The nose cover of a patrol drone closes over a satellite dish and electronics. Crews take it off to change equipment and to reach the wing bolts.

- Datum: the rear frame for lengths, the equipment deck's top for heights.
- It follows the fuselage's fixed outside lines from the datum to about 880 mm forward. Its level lower edge lies 115 mm above the deck. There the body is up to 317 mm wide, and the crown rises up to 155 mm above that edge.
- It lies flush with neighbouring skins 1.4 mm thick, across a 0.8 mm seam. A T-section rubber seal, bonded round the cover's edge, fills the seam.
- On each side, five tabs tapped M3 stand up from the skins below, behind the cover's edge: 85, 245, 405, 555 and 745 mm forward. Their threads lie 5.5 mm up the skin from the middle of the seam.
- The dish sweeps up to 235 mm above the deck, between 430 and 585 mm forward, and must see the sky through the cover.
- Air pulls outward with 750 Pa.
- Rain stays out, yet the bay must breathe as height changes.
- 24 a year.

The dish has to see through the cover, which rules out metal and carbon. ASA lets radio waves pass and stands sun and rain. At 24 a year a forming mould is affordable, and an injection mould of this size is not.

The body narrows above the seam, so the cover is an open shell that leaves its mould straight. It is 1.4 mm thick, like the skins beside it, and lies flush on the same kind of seat.

The pull is about 750 Pa × 0.23 m² = 170 N. Five M3 screws along each side take 17 N each, and their 3.4 mm holes leave some play for a large formed part. Seven 8 mm holes in a row on the right side let the bay breathe. They are small enough to be backed by a water-repellent membrane. A few panel lines are scored 0.25 mm deep near the rear.

CAD program (CadQuery, mm):

```python
"""Radome. X forward, y to the left, z up, from the aircraft's origin: the rear frame is at x = 245, the deck's top at z = 345."""

import math
import cadquery as cq

SEAM = 0.8  # gap between two skin panels
CLEAR = 3.4
FUSELAGE = tuple((*row, 0.035) for row in (
    (-640, 80, 460, 620, 540, 2, 2, 0),
    (-585, 122, 398, 630, 540, 2.2, 2, 0),
    (-500, 157, 325, 630, 535, 2.6, 2.2, 0),
    (-345, 173, 240, 619, 522, 2.8, 2.4, 0),
    (-150, 176, 200, 607, 508, 2.8, 2.7, 0.03),
    (50, 176, 196, 601, 486, 2.6, 2.9, 0.1),
    (150, 174, 205, 599, 444, 2.5, 2.9, 0.15),
    (250, 170, 220, 596, 404, 2.5, 2.9, 0.17),
    (400, 166, 237, 597, 380, 2.4, 2.8, 0.17),
    (640, 160, 236, 615, 372, 2.3, 2.7, 0.17),
    (800, 154, 230, 599, 366, 2.3, 2.6, 0.16),
    (955, 140, 229, 551, 358, 2.3, 2.5, 0.14),
    (1100, 108, 244, 476, 348, 2.2, 2.3, 0.1),
    (1190, 70, 272, 415, 341, 2.1, 2.1, 0.04),
    (1245, 33, 303, 369, 336, 2, 2, 0)))
SKIN = 1.4
RADOME_Z, RADOME_START, RADOME_END = 460, 245, 1160
RADOME_SCREWS = (330, 490, 650, 800, 990)
TAB_HOLE = 5.5
SCORE = (1.2, 0.25)  # width and depth of a panel line that is only scored in the skin
FUSELAGE_SCORES = (((100, 20), (170, 27), (245, 35), (318, 43)), ((200, 7), (259, 15), (313, 37)))  # x and angle
VENT, VENT_HOLES, VENT_D = (727, 28.5), (-39, -26, -13, 0, 13, 26, 39), 8  # x and angle, on the right side only


def curvatures(rows):
    """Second derivatives of a natural spline through each column of the rows."""
    steps, out = [b[0] - a[0] for a, b in zip(rows, rows[1:])], []
    for column in zip(*rows):
        bend, carry = [0] * len(rows), [0] * len(rows)
        for i in range(1, len(rows) - 1):
            pivot = 2 * (steps[i - 1] + steps[i]) - steps[i - 1] * carry[i - 1]
            carry[i] = steps[i] / pivot
            bend[i] = (6 * ((column[i + 1] - column[i]) / steps[i] - (column[i] - column[i - 1]) / steps[i - 1]) - steps[i - 1] * bend[i - 1]) / pivot
        for i in range(len(rows) - 2, 0, -1):
            bend[i] -= carry[i] * bend[i + 1]
        out.append(bend)
    return out


def faired(rows, x):
    """Every column of the rows at x, and its slope there."""
    i = max([0] + [k for k, row in enumerate(rows[:-1]) if row[0] <= x])
    h = rows[i + 1][0] - rows[i][0]
    t = (x - rows[i][0]) / h
    columns = list(zip(rows[i], rows[i + 1], curvatures(rows)))
    return ([a + (b - a) * t + h * h / 6 * (m[i] * ((1 - t) ** 3 - 1 + t) + m[i + 1] * (t ** 3 - t)) for a, b, m in columns],
            [(b - a) / h + h / 6 * (m[i] * (1 - 3 * (1 - t) ** 2) + m[i + 1] * (3 * t * t - 1)) for a, b, m in columns])


def row_at(rows, x, depth=0):
    """The section at x, depth under the outside."""
    values, slopes = faired(rows, x)
    _, w, z0, z1, mid, above, below, crease, keel = values
    dw, d0, d1 = (depth * math.hypot(1, s) for s in slopes[1:4])
    return x, w - dw, z0 + d0, z1 - d1, mid, above, below, max(crease, 0), keel


def on_row(row, angle):
    """A point on the left half of a section: -90 at the keel, 0 at the chine, 90 at the crown."""
    x, w, z0, z1, mid, above, below, crease, keel = row
    high, n = (z1 - mid, above) if angle >= 0 else (z0 - mid, below)
    c, s = round(math.cos(math.radians(angle)), 12), abs(math.sin(math.radians(angle)))
    c, s = (v * (c ** n + s ** n) ** (-1 / n) for v in (c, s))
    return cq.Vector(x, w * c * (1 - crease * s), mid + high * s - math.copysign(keel * w * c * s, high))


def half_section(row):
    """Two curves, from the crown over the chine to the keel."""
    edges = []
    for start in (90, 0):
        points = [on_row(row, start - 9 * k) for k in range(11)]
        ways = [(on_row(row, start - 0.01) - points[0]) * 900, (points[-1] - on_row(row, start - 89.99)) * 900]
        edges.append(cq.Edge.makeSpline(points, tangents=ways, parameters=list(range(11)), scale=False))
    return edges


def stations(rows, x0, x1):
    marks = []
    for a, b in zip(rows, rows[1:]):
        n = max(2, round((b[0] - a[0]) / 35))
        marks += [(a[0] + (b[0] - a[0]) * k / n, (b[0] - a[0]) / n / 2) for k in range(n)]
    inner = [x for x, half in marks if x0 + half < x < x1 - half]
    return [x0, *(inner if len(inner) > 1 else [x0 + (x1 - x0) / 3, x1 - (x1 - x0) / 3]), x1]


def half_hull(rows, depth, x0, x1):
    """The left half of the solid body, depth under the outside."""
    wires = []
    for x in stations(rows, x0, x1):
        left = half_section(row_at(rows, x, depth))
        wires.append(cq.Wire.assembleEdges([*left, cq.Edge.makeLine(left[1].endPoint(), left[0].startPoint())]))
    return cq.Workplane(obj=cq.Solid.makeLoft(wires))


def half_shell(rows, x0, x1, outer, inner):
    """The left half of the layer between two depths."""
    wires = []
    for x in stations(rows, x0, x1):
        a, b = half_section(row_at(rows, x, outer)), half_section(row_at(rows, x, inner))
        wires.append(cq.Wire.assembleEdges([
            *a, cq.Edge.makeLine(a[1].endPoint(), b[1].endPoint()),
            b[1], b[0], cq.Edge.makeLine(b[0].startPoint(), a[0].startPoint())]))
    return cq.Workplane(obj=cq.Solid.makeLoft(wires))


def spot(x, angle, rows=FUSELAGE):
    """The tangent plane on a body's left outside, its x forward."""
    at = lambda dx, da: on_row(row_at(rows, x + dx), angle + da)
    forward, up = at(1, 0) - at(-1, 0), at(0, 0.5) - at(0, -0.5)
    normal = up.cross(forward).normalized()
    return cq.Plane(at(0, 0), xDir=cq.Vector(1, 0, 0) - normal * normal.x, normal=normal)


def angle_on(row, z):
    """Where a section's side is at height z."""
    low, high = -90, 90
    while high - low > 0.001:
        middle = (low + high) / 2
        low, high = (middle, high) if on_row(row, middle).z < z else (low, middle)
    return low


def tab_planes():
    """Where the cover tabs lie: the middle of each, on the outside, with x toward its screw."""
    planes = [spot(x, angle_on(row_at(FUSELAGE, x), RADOME_Z)) for x in RADOME_SCREWS]
    return [cq.Plane(p.origin, xDir=cq.Vector(0, 0, 1) - p.zDir * p.zDir.z, normal=p.zDir) for p in planes]


def screw_holes(plane, d=CLEAR, xs=(TAB_HOLE,)):
    return cq.Workplane(plane).workplane(offset=-8).pushPoints([(x, 0) for x in xs]).circle(d / 2).extrude(14)


def score(line):
    """What a panel line takes off the left skin."""
    points = [cq.Vector(x, on_row(row_at(FUSELAGE, x), angle).z, 0) for x, angle in line]
    across = [cq.Vector(0, 0, 1).cross(b - a).normalized() for a, b in zip(points, points[1:])]
    mitres = [(a + b) * (SCORE[0] / 2 / (1 + a.dot(b))) for a, b in zip(across[:1] + across, across + across[-1:])]
    outline = [p + m for p, m in zip(points, mitres)] + [p - m for p, m in zip(points, mitres)][::-1]
    strip = cq.Workplane("XZ", origin=(0, 60, 0)).polyline(outline).close().extrude(-130)
    return strip.cut(half_hull(FUSELAGE, SCORE[1], line[0][0] - 20, line[-1][0] + 20))


def make_radome():
    """The bulged nose cover, over the satellite terminal and the avionics."""
    x0 = RADOME_START + SEAM / 2
    above = cq.Workplane(origin=(x0 - 5, -5, RADOME_Z + SEAM / 2)).box(RADOME_END - x0 + 10, 205, 240, centered=False)
    radome = half_shell(FUSELAGE, x0, RADOME_END, 0, SKIN).intersect(above)
    for plane in tab_planes():
        radome = radome.cut(screw_holes(plane))
    for line in FUSELAGE_SCORES:
        radome = radome.cut(score(line))
    radome = radome.mirror("XZ", union=True)
    return radome.cut(screw_holes(spot(*VENT), VENT_D, VENT_HOLES).mirror("XZ"))


result = make_radome()
```
